This gear takes the base motor's drive into the hollow reducer that turns a welding robot. Take the end face of the reducer's input sleeve as datum. The sleeve is 179.96 mm outside and 128 mm inside, with eight M8 threads on a 158 mm circle; the reducer's carrier face lies 6 mm below the datum. The driving pinion has 19 teeth of module 3, 160.5 mm off the axis, and its teeth span 0 to 30 mm above the datum. A 119.8 mm cable tube passes through the middle. The room is 278 mm across and ends 34 mm above the datum. Torque peaks at 330 N m, at up to 742 rpm in grease, reversing at every move. We need 1,500 a year.

The centre distance fixes the teeth: 2 × 160.5 / 3 − 19 = 88. Their tips stand at 270 mm, 4 mm clear of the room all round.

At 330 N m the tooth force is 330 / 0.132 = 2,500 N. On a 28 mm face this bends the teeth with about 2,500 / (28 × 3 × 0.44) = 68 MPa. Reversing contact over years of shifts asks for hard flanks, so I use 16MnCr5: turned, hobbed, case-hardened and ground.

A 4 mm skirt, bored 180 mm, centres the gear on the sleeve and stays 2 mm off the carrier. Eight screws clamp a 14 mm web. Their heads sit in a 200 mm recess, 6 mm below the gear's top. The 128 mm bore matches the sleeve and leaves the cable tube about 4 mm of room all round.

The part in CadQuery (millimetres):

```python
"""S centre gear."""

import math
import cadquery as cq

BACKLASH = 0.08
MODULE, TEETH = 3, 88
TIP = MODULE * (TEETH + 2)
START, END = 0, 28
INPUT = 180
EDGE = 0.5
SCREW_CIRCLE, SCREW_CLEARANCE, GRIP = 158, 9, 14


def tooth_angle(module, teeth, radius):
    """Half the angle of a 20 degree involute tooth at a radius."""
    pitch, pressure = module * teeth / 2, math.radians(20)
    roll = math.acos(min(pitch * math.cos(pressure) / radius, 1))
    return (math.pi * module / 2 - BACKLASH) / (2 * pitch) + math.tan(pressure) - pressure - math.tan(roll) + roll


def polar(r, a):
    return cq.Vector(r * math.cos(a), r * math.sin(a), START)


def hob(module, teeth):
    """The gaps of a spur gear, with a tooth on +X."""
    pitch = module * teeth / 2
    root, over = pitch - 1.25 * module, TIP / 2 + 0.3
    form = max(pitch * math.cos(math.radians(20)), pitch - 0.85 * module)

    def gap(r):
        return math.pi / teeth - tooth_angle(module, teeth, r)

    foot = gap(form) - 0.4 * module / root
    radii = [form + (over - form) * (k / 4) ** 1.5 for k in range(5)]
    fillets = [
        cq.Edge.makeTangentArc(polar(root, s * foot), cq.Vector(0, s, 0), polar(form, s * gap(form)))
        for s in (1, -1)
    ]
    flanks = [cq.Edge.makeSpline([polar(r, s * gap(r)) for r in radii]) for s in (1, -1)]
    floor = cq.Edge.makeLine(polar(root, -foot), polar(root, foot))
    mouth = cq.Edge.makeThreePointArc(polar(over, -gap(over)), polar(over, 0), polar(over, gap(over)))
    profile = cq.Wire.assembleEdges([floor, fillets[0], flanks[0], mouth, flanks[1], fillets[1]])
    tool = cq.Solid.extrudeLinear(profile, [], cq.Vector(0, 0, END - START))
    return (
        cq.Workplane("XY")
        .polarArray(0, 180 / teeth, 360, teeth)
        .eachpoint(lambda place: tool.moved(place))
    )


# The half section, outside and then inside, with its edges broken
outside = [
    (98 - EDGE, -4), (98, -4 + EDGE), (98, 0),
    (TIP / 2 - EDGE, 0), (TIP / 2, EDGE), (TIP / 2, END - EDGE), (TIP / 2 - EDGE, END),
]
inside = [
    (100 + EDGE, END), (100, END - EDGE), (100, 14),
    (64 + EDGE, 14), (64, 14 - EDGE), (64, EDGE), (64 + EDGE, 0),
    (INPUT / 2, 0), (INPUT / 2, -4 + EDGE), (INPUT / 2 + EDGE, -4),
]

wheel = (
    cq.Workplane("XZ")
    .polyline(outside + inside)
    .close()
    .revolve(360, (0, 0, 0), (0, 1, 0))
    .cut(hob(MODULE, TEETH))
)

# screws
wheel = (
    wheel.copyWorkplane(cq.Workplane("XY", origin=(0, 0, GRIP)))
    .polarArray(SCREW_CIRCLE / 2, 180 / 8, 360, 8)
    .hole(SCREW_CLEARANCE, GRIP + 1)
)

result = wheel
```
